A driven wheel turns on a fixed 16 mm axle. Your part must stop that axle from rotating, and keep the wheel from sliding off sideways.

The axle has a flat on its underside, 6.5 mm from its centre and 44.4 mm long, with a full-diameter shoulder at each end. The axle lies in a block whose underside is 0.5 mm above the flat. In that underside are four M5 threads, 12 mm deep, at 13 mm to each side of the middle, both along and across the axle. All this sits in a pocket 44.5 mm along the axle by 36.3 mm across, open below, which ends 18.5 mm under the flat. Nothing may hang out of it.

The motor's peak torque is 15 N m, and the wheel can push 500 N along the axle. Road dirt and water reach it. Make four a year.

A plate pressed on the flat does both jobs. It is 44 mm long, so it drops between the shoulders with 0.4 mm of total play, and they carry the side push. Because the flat stands 0.5 mm proud of the block, the plate bears on the axle alone.

Four M5 at 4 kN each press with 16 kN. The flat is 9.3 mm wide, so it lifts only at 16 kN × 4.66 mm = 74 N m, five times the motor's peak.

Thickness follows from bending. Half the force on each side gives about 85 N m at the middle. At 44 × 10 mm that is 116 MPa, safe in 6061-T6; at 5 mm it would be over 460 MPa and yield.

I saw it off 50 × 10 mm flat bar, mill its edges to 44 × 36 mm, drill four 5.5 mm holes and tumble off the burrs. Screw heads of 5 mm still end inside the pocket.

The model, in FreeCAD:

```python
"""Axle clamp."""

import FreeCAD as App
import Part
from FreeCAD import Vector
from math import cos, radians, sin

CLEARANCE = {2.5: 2.9, 3: 3.4, 4: 4.5, 5: 5.5, 6: 6.6, 8: 9.0}
BLOCK = (44, 36, 44)
AXLE_CLAMP_T, AXLE_CLAMP_PITCH = 10, 26


def unit(turn):
    return Vector(cos(radians(turn)), sin(radians(turn)), 0)


def around(count, radius, first=0.0):
    """Points on a bolt circle."""
    return [unit(first + 360 * k / count) * radius for k in range(count)]


def through(points, thick, d):
    """Holes square through a plate."""
    return [Part.makeCylinder(d / 2, thick + 2, Vector(p.x, p.y, -1)) for p in points]


def plate(length, width, thick, holes):
    """A flat piece with its holes."""
    return Part.makeBox(length, width, thick, Vector(-length / 2, -width / 2, 0)).cut(holes)


def square(pitch):
    return around(4, pitch / 2**0.5, 45)


AXLE_CLAMP_SCREWS = square(AXLE_CLAMP_PITCH)
AXLE_CLAMP_HOLES = through(AXLE_CLAMP_SCREWS, AXLE_CLAMP_T, CLEARANCE[5])


def make_axle_clamp():
    """Lies in the axle's flat between its shoulders, which keep the wheel on. Four M5 press it with 16 kN: the flat lifts at 74 N m.

    x runs along the axle; the top, at z = 10, bears on the flat, and the screw heads lie under z = 0.
    """
    return plate(*BLOCK[:2], AXLE_CLAMP_T, AXLE_CLAMP_HOLES)


result = make_axle_clamp()
Part.show(result)
```
